Design a removable deck that keeps metal vapour and flakes off the feedthroughs in a vacuum chamber's floor. It is taken out by the front door and blasted clean.

Positions are from the melt's axis, x to the right, y to the rear. The deck rests on four posts with M6 holes at (±160, 163) and (±242, −215). The door opening, at y = −262, is 560 mm wide; ribs behind it leave 536 mm. The rear is round, at 286 mm radius.

The crucible is 30 mm across. The electron beam rises in front of it, in a channel 28 mm wide that starts at y = −63. Also passing through are 19 mm posts at (−102, −90) and (−102, 110), which carry 300 A and must not touch, and turning 14 mm posts at (124, 108) and (−204, 40).

Two upright shields stand on top, with M5 screws at (±100, 147), (202, −155) and (202, 45). Underneath, a small tab is welded on at (146, −170), and the leads of the gun's sweep coils are tied to it with wire. Make 20 a year.

A flat sheet catches what falls and is easy to blast, so the deck is one laser-cut piece of 3 mm stainless 304, passivated. At 20 a year it needs no tool.

It measures 520 × 474 mm. That leaves 8 mm on each side between the ribs. Rear corners of 190 mm radius follow the round wall, 18 mm or more away. The open edges also let air from under the deck reach the pump.

Beam and vapour share one opening, 60 mm wide, from y = −68 to 28. It starts 5 mm in front of the beam's channel and leaves at least 13 mm round the crucible.

The current posts get 30 mm holes, a gap of 5.5 mm all round, so they cannot touch the earthed sheet. The turning posts have 2 mm. All these posts are straight, so the deck lifts off over them once their arms are removed and the leads are untied from the tab below. The shields' M5 threads are tapped in the sheet itself, which saves loose nuts below.

The part in OpenSCAD (millimetres):

```openscad
// Deck.
// Keeps vapour and flakes off the feedthroughs.

$fn = 96;

CLEAR_6 = 6.6;
GRID = 102;
BOAT_PORTS = [[-GRID, -90], [-GRID, 110]];
GUN_PIVOT = [124, 108];
BOAT_PIVOT = [-2 * GRID, 40];
ROTARY_PORTS = [GUN_PIVOT, BOAT_PIVOT];
DECK_LEGS = [for (side = [-1, 1], p = [[160, 163], [242, -215]]) [side * p[0], p[1]]];
COIL_SCREW = [-50, 944];
DECK_OPENING_YS = [COIL_SCREW[0] - 18, 28];
DECK_T = 3;
DECK_X = 260;
DECK_YS = [-250, 224];
REAR_SHIELD = [0, 135];
SIDE_SHIELD = [190, -55];
SHIELD_SCREWS = 200;

FRONT_R = 5;
REAR_R = 190;
OPENING_W = 60;
OPENING_R = 12;
eps = 0.01;

function span(size, middle = 0) = [middle - size / 2, middle + size / 2];

function shield_screws() = concat(
    [for (x = span(SHIELD_SCREWS, REAR_SHIELD[0])) [x, REAR_SHIELD[1] + 12]],
    [for (y = span(SHIELD_SCREWS, SIDE_SHIELD[1])) [SIDE_SHIELD[0] + 12, y]]
);

module block(xs, ys, zs, r) {
    translate([xs[0] + r, ys[0] + r, zs[0]])
        linear_extrude(zs[1] - zs[0])
            offset(r)
                square([xs[1] - xs[0] - 2 * r, ys[1] - ys[0] - 2 * r]);
}

module drill(d, places) {
    for (p = places)
        translate([p[0], p[1], -eps])
            cylinder(d = d, h = DECK_T + 2 * eps);
}

module plate() {
    linear_extrude(DECK_T)
        hull()
            for (side = [-1, 1]) {
                translate([side * (DECK_X - FRONT_R), DECK_YS[0] + FRONT_R])
                    circle(FRONT_R);
                translate([side * (DECK_X - REAR_R), DECK_YS[1] - REAR_R])
                    circle(REAR_R, $fn = 360);
            }
}

module deck() {
    difference() {
        plate();
        block(span(OPENING_W), DECK_OPENING_YS, [-eps, DECK_T + eps], OPENING_R);
        drill(30, BOAT_PORTS);
        drill(18, ROTARY_PORTS);
        drill(CLEAR_6, DECK_LEGS);
        drill(5, shield_screws());
    }
}

deck();
```
